Grip on wet, sloping grass is this part's job, on the two drive wheels of a robotic mower that pushes with up to 80 N per wheel and turns on the spot. It sits on a polypropylene drum, 203 mm across at its inner edge (the datum) and 201.8 mm at its outer face 41.5 mm further out, where a trim ring 187.2 mm across stands 3.5 mm proud; the lawn lies 112 mm below the axle, and the wheel arch leaves a radius of 125 mm free. Sun, soil and hosing are daily business, and the yearly need is 60,000.

I mould the tyre straight onto the drum in thermoplastic rubber, which bonds to polypropylene; a separate tyre could creep round under drive. A base of 4.5 mm carries lugs 6 mm high, which brings the radius to the 112 mm that the axle's height asks.

There are two rows of 15 lugs, staggered by half a pitch, so that a fresh lug bites every 12° and the wheel runs smoothly. Each tapers from about 7 mm at its root to 3.6 mm at its crest, which lets soil drop out. If one lug took the whole 80 N at its crest, its foot would see 80 × 6 / 175 mm³ = 2.7 MPa.

The mould parts between the rows, and the lugs thin out slightly toward both sides. At the outer face the rubber folds over the drum's edge and frames the trim ring with a 0.4 mm gap, hiding the joint.

CAD program (CadQuery, mm):

```python
"""Tyre. z runs outward along the axle from the mower's centre line; the drum's inner edge, the datum, is at z = 154."""

import math
import cadquery as cq

WALL = 3.5  # thickness of the drum's web, up to the drum's outer face
LUG_R = 112
TREAD_R = 106
DRUM_R = 101.5
WHEEL_IN, WHEEL_OUT, WEB_Y = 154, 199, 192
LUGS = 15
LUG_TOP = 3.6
LUG_ROOT = 8
RING_R = 93.6


def lug(inset):
    """A lug's section, moved inward by inset."""
    slope = (LUG_ROOT - LUG_TOP) / 2 / (LUG_R - TREAD_R + 2)
    x0, x1 = TREAD_R - 2 + inset, LUG_R - inset
    y0, y1 = (LUG_ROOT / 2 - (x - TREAD_R + 2) * slope - inset * math.hypot(1, slope) for x in (x0, x1))
    return (
        cq.Sketch()
        .polygon([(x0, -y0), (x1, -y1), (x1, y1), (x0, y0), (x0, -y0)])
        .vertices(">X")
        .fillet(0.8 - inset)
    )


middle, face = (WHEEL_IN + WHEEL_OUT) / 2, WEB_Y + WALL

tyre = (
    cq.Workplane("XZ")
    .polyline([
        (DRUM_R, WHEEL_IN),
        (TREAD_R - 0.4, WHEEL_IN),
        (TREAD_R, middle),
        (TREAD_R - 0.4, WHEEL_OUT),
        (RING_R + 0.4, WHEEL_OUT),
        (RING_R + 0.3, face),
        (DRUM_R - 0.6, face),
    ])
    .close()
    .revolve(360, (0, 0, 0), (0, 1, 0))
    .faces(">Z")
    .edges(cq.selectors.RadiusNthSelector(-1))
    .fillet(1)
)

for row, end in enumerate((WHEEL_OUT - 0.6, WHEEL_IN + 0.6)):
    height = end - middle
    inset = abs(height) * math.tan(math.radians(0.75))
    bar = (
        cq.Workplane("XY", origin=(0, 0, middle))
        .placeSketch(lug(0), lug(inset).moved(cq.Location(cq.Vector(0, 0, height))))
        .loft(ruled=True)
    )
    for k in range(LUGS):
        tyre = tyre.union(bar.rotate((0, 0, 0), (0, 0, 1), (k + row / 2) * 360 / LUGS))

result = tyre
```
